We need the shelf that divides a laboratory chiller's cabinet, with the bath above and the machinery below. Datum: cabinet centre at the shelf's underside; x right, y rearward, z up, in mm.

- Walls: sides at x ±124; front and rear flanges at y −234 and 249, with screws at z −10, x ±81 in front and ±114 behind.
- Bath: 6 kg full, centred at y 92. Its foam is 222 across; a 169.4 spigot, with all pipes, passes down through the shelf.
- Below: condenser brackets at (±106, −221) and (±106, −201). Side vent panels tuck directly under the shelf on studs at (±113, ±150), and exhaust leaves there. The suction line's clip is screwed on at (−100, 40). A magnet with an M3 stud, for filter and louvre panel, sits on the shelf's front flange at x 0, z −10.
- Above: power board posts at (±59, −159) and (±59, −91); a partition screwed at (±50, −32); M4 earth studs at (−98, −115) and (−30, −52).
- Mains and signal cables go down separately near y −55, and are tied to the shelf on their way.

Coolant may drip on it. Yearly number: 1,500.

The bath's opening takes most of the width, so the shelf's stiffness has to come from its edges. It is 2 mm DC01, laser cut, folded and powder coated. The holes for pressed-in studs and posts are masked from the coat, with the steel round them, because the coat would narrow them and insulate the earth studs.

The 170 mm hole leaves 0.3 mm round the spigot and a strip 38.6 mm wide on each side. With 60 N at y 92 on a 482 mm span, the moment is 60 × 326 × 156 / 482 = 6,300 N mm. Flat strips would see about 120 MPa. Side flanges 20 mm high bring that down to about 15 MPa.

The side flanges turn up, because turned down they would block the way in for the vent panels' edges. The front and rear flanges turn down to meet the wall screws at z −10.

The shelf is 247.2 mm wide between walls 248 mm apart, which leaves play for the coat and for scatter in the bends. Two 18 mm grommet holes, at x −68 and 75, keep mains and signal cables apart.

The part in CadQuery (millimetres):

```python
"""Shelf."""

import cadquery as cq

WIDTH, DEPTH = 250, 500
SPLIT = 356
SKIN, PLATE, RIM = 1, 2, 20  # panels; base, shelf and rear panel; flange height. Bends have an inside radius of one thickness
RECESS = 15
FRONT = -DEPTH / 2
BACK = DEPTH / 2
SEAT = FRONT + RECESS  # the walls' recessed flanges, on which fascia and louvre panel lie
FRAME_PLAY = 0.8
PLATE_PILOT = 2.9
CLEAR = 4
SMALL_CLEAR = 3.2
FRAME_Z = 346 - SPLIT  # holes in the flanges of the shelf
FRONT_SCREWS = [(x, FRAME_Z) for x in (-81, 81)]
BACK_SCREWS = [(x, FRAME_Z) for x in (-114, 114)]
VENT_SCREWS = [(x, y) for x in (-113, 113) for y in (-150, 150)]  # screws under the base, pins under the shelf
BATH_Y = 92
FOAM_SPIGOT = 170
CHEEK_SCREWS = [(x, y) for x in (-106, 106) for y in (-221, -201)]
ACCUMULATOR_AT = (-100, 120)
POWER_Y = -125
POWER_SCREWS = [(x, POWER_Y + y) for x in (-59, 59) for y in (-34, 34)]
EARTHS, GROMMETS, GROMMET_HOLE = [(-98, -115), (-30, -52)], [(-68, -55), (75, -55)], 18
SHELF_TIES = [(-100, 190), (-100, 20), (72, 0), (85, -105), (80, -158), (-77, 8), (-77, 178)]
PARTITION_Y = -23
PARTITION_SCREWS = [(x, PARTITION_Y - 9) for x in (-50, 50)]
SHELF_CLIP = (ACCUMULATOR_AT[0], 40)

FRAME_WIDTH = WIDTH - 2 * SKIN - FRAME_PLAY
FRAME_DEPTH = BACK - SEAT - 2 * SKIN - FRAME_PLAY


def holes(d, points, plane="XY", y=0):
    """Holes through the sheet that lies at each point."""
    return cq.Workplane(plane, origin=(0, y, 0)).pushPoints(points).circle(d / 2).extrude(5, both=True)


def channel(span, length):
    """A plate with a flange rising from each end of its span along x."""
    inside = (
        cq.Workplane("XY", origin=(0, 0, PLATE))
        .box(span - 2 * PLATE, length + 2, RIM, centered=(True, True, False))
        .edges("|Y and <Z")
        .fillet(PLATE)
    )
    return (
        cq.Workplane("XY")
        .box(span, length, RIM, centered=(True, True, False))
        .edges("|Y and <Z")
        .fillet(2 * PLATE)
        .cut(inside)
    )


# side flanges rise, front and back flanges hang
sides = channel(FRAME_WIDTH, FRAME_DEPTH - 4 * PLATE)
ends = (
    channel(FRAME_DEPTH, FRAME_WIDTH - 4 * PLATE)
    .rotate((0, 0, 0), (0, 0, 1), 90)
    .rotate((0, 0, 0), (0, 1, 0), 180)
    .translate((0, 0, PLATE))
)

# slots for cable ties
tie_slots = (
    cq.Workplane("XY")
    .pushPoints([(x + dx, y) for x, y in SHELF_TIES for dx in (-3.5, 3.5)])
    .rect(3, 8)
    .extrude(PLATE)
)

result = (
    sides.union(ends)
    .translate((0, (SEAT + BACK - FRAME_PLAY) / 2, 0))
    .cut(holes(PLATE_PILOT, FRONT_SCREWS, "XZ", SEAT))
    .cut(holes(PLATE_PILOT, BACK_SCREWS, "XZ", BACK))
    .cut(holes(SMALL_CLEAR, [(0, FRAME_Z)], "XZ", SEAT))
    .cut(holes(CLEAR, CHEEK_SCREWS))
    .cut(holes(FOAM_SPIGOT, [(0, BATH_Y)]))
    .cut(holes(4.2, POWER_SCREWS))
    .cut(holes(4, EARTHS + VENT_SCREWS + [SHELF_CLIP]))
    .cut(holes(PLATE_PILOT, PARTITION_SCREWS))
    .cut(holes(GROMMET_HOLE, GROMMETS))
    .cut(tie_slots)
)
```
